Behind the sliding valve of a coolant plug, something must seat and guide the valve's spring, stop the valve's travel and stay in place for life while 6 l/min flows through it. Taking the plug's rear face as z = 0 and forward as positive, the plug is bored 9.8 for 6 mm and 9.5 beyond; the valve's hollow skirt, 9.36 outside and 6.2 inside, must stop with its end at z = 19, and the spring (7.6 outside, 0.9 wire, 13 to 26 N) needs 32 mm from the skirt's shut position at z = 30. Once the plug is screwed into its carrier, a floor with a 9.5 mm hole lies at z = -5, in a 12.9 mm bore; 40,000 a year, in water-glycol.

The spring's length decides the shape: 32 mm back from z = 30 is z = -2, outside the plug. So the part is a sleeve with a thick flange behind the plug's rear face, and the spring's seat is sunk into that flange.

The sleeve reaches forward to z = 19, where its rim stops the valve. It is 9.36 outside and 8.1 inside, so the spring has 0.25 of room all round and is kept straight over 21 of its 32 mm. A 6.2 hole through the seat matches the valve's own passage.

Near the flange the outside grows to a band of 9.7 with twelve straight ridges, 9.88 over their crests: a 0.08 press fit in the 9.8 bore, with a taper to start it. A plain band of 9.88 would be far too tight: the thin sleeve would be stressed to about 1000 MPa, and 316 yields at about 200. The ridges' crests are flattened by 0.04 instead, to a width of 0.08, and so touch only 1 of the 31 mm round the bore. Even if they press there with 600 MPa, three times the yield, that is 19 MPa on the whole round. It stresses the sleeve to about 120 MPa, or 190 with the bending between ridges, so that only the crests give way. A common knurl of 0.5 pitch has five times as many ridges and would still crush the sleeve. The ridges are rolled up before the sleeve is bored, while the bar is solid behind them. They hold more than 100 N, and the spring pushes with 13. The press fit only has to hold until the plug is screwed in. The flange, 12.4 across and 4.6 thick, then has the carrier's floor 0.4 behind it and can't come out.

It is turned from 316 stainless bar, like its surroundings safe in the coolant.

The model, in FreeCAD:

```python
"""Retainer. Seats and guides the valve spring; its rim stops the valve. Its twelve ridges are pressed into the plug, and the carrier's floor shuts it in.
Here z runs rearward from the plug's tip, so the plug's rear face is at z = 48."""

import FreeCAD as App
import Part
from FreeCAD import Vector

VALVE_SPRING = (0.9, 7.6, 15, 42, 32)  # 13 N shut, 26 N open
STROKE = 10.4
PLUG_END = 48
VALVE_BORE, POPPET_L, VALVE_PLAY, VALVE_RANGE = 9.5, 18, 0.14, STROKE + 0.6
PASSAGE_D = 6.2
RETAINER_BORE, RETAINER_FLANGE, SEAT_D, SEAT_L, PRESS = 8.1, (12.4, 4.6), 9.8, 6, 0.08
BAND_D, RIDGES, RIDGE_BAR = 9.7, 12, 0.4  # only the ridges on the band are pressed; more of them would crush the sleeve


def turned(profile):
    """A solid of revolution about z, from (radius, z)."""
    points = [Vector(r, 0, z) for r, z in profile]
    return Part.Face(Part.makePolygon(points + points[:1])).revolve(Vector(0, 0, 0), Vector(0, 0, 1), 360)


SKIRT_R = (VALVE_BORE - VALVE_PLAY) / 2
RETAINER_Z, SPRING_SEAT, RETAINER_END = POPPET_L + VALVE_RANGE, POPPET_L + VALVE_SPRING[4], PLUG_END + RETAINER_FLANGE[1]
RETAINER_PROFILE = [(SKIRT_R, RETAINER_Z), (SKIRT_R, PLUG_END - SEAT_L + 0.5), (BAND_D / 2, PLUG_END - SEAT_L + 1.5), (BAND_D / 2, PLUG_END),
                    (RETAINER_FLANGE[0] / 2, PLUG_END), (RETAINER_FLANGE[0] / 2, RETAINER_END)]

passage, guide = PASSAGE_D / 2, RETAINER_BORE / 2

# Each ridge is the edge of a square bar, RIDGE_BAR across its corners, sunk in the band; a cone cuts the taper that starts it
crest = (SEAT_D + PRESS) / 2
half = RIDGE_BAR / 2
corners = [Vector(crest - half + x, y, PLUG_END - SEAT_L) for x, y in [(half, 0), (0, half), (-half, 0), (0, -half), (half, 0)]]
bar = Part.Face(Part.makePolygon(corners)).extrude(Vector(0, 0, SEAT_L + 2))
cone = Part.makeCone(SKIRT_R, SKIRT_R + 1.5, SEAT_L, Vector(0, 0, PLUG_END - SEAT_L + 1))
ridges = [bar.rotated(Vector(0, 0, 0), Vector(0, 0, 1), (180 + 360 * i) / RIDGES).common(cone) for i in range(RIDGES)]

body = turned([*RETAINER_PROFILE, (passage, RETAINER_END), (passage, SPRING_SEAT), (guide, SPRING_SEAT), (guide, RETAINER_Z)])
result = body.multiFuse(ridges).removeSplitter()
Part.show(result)
```
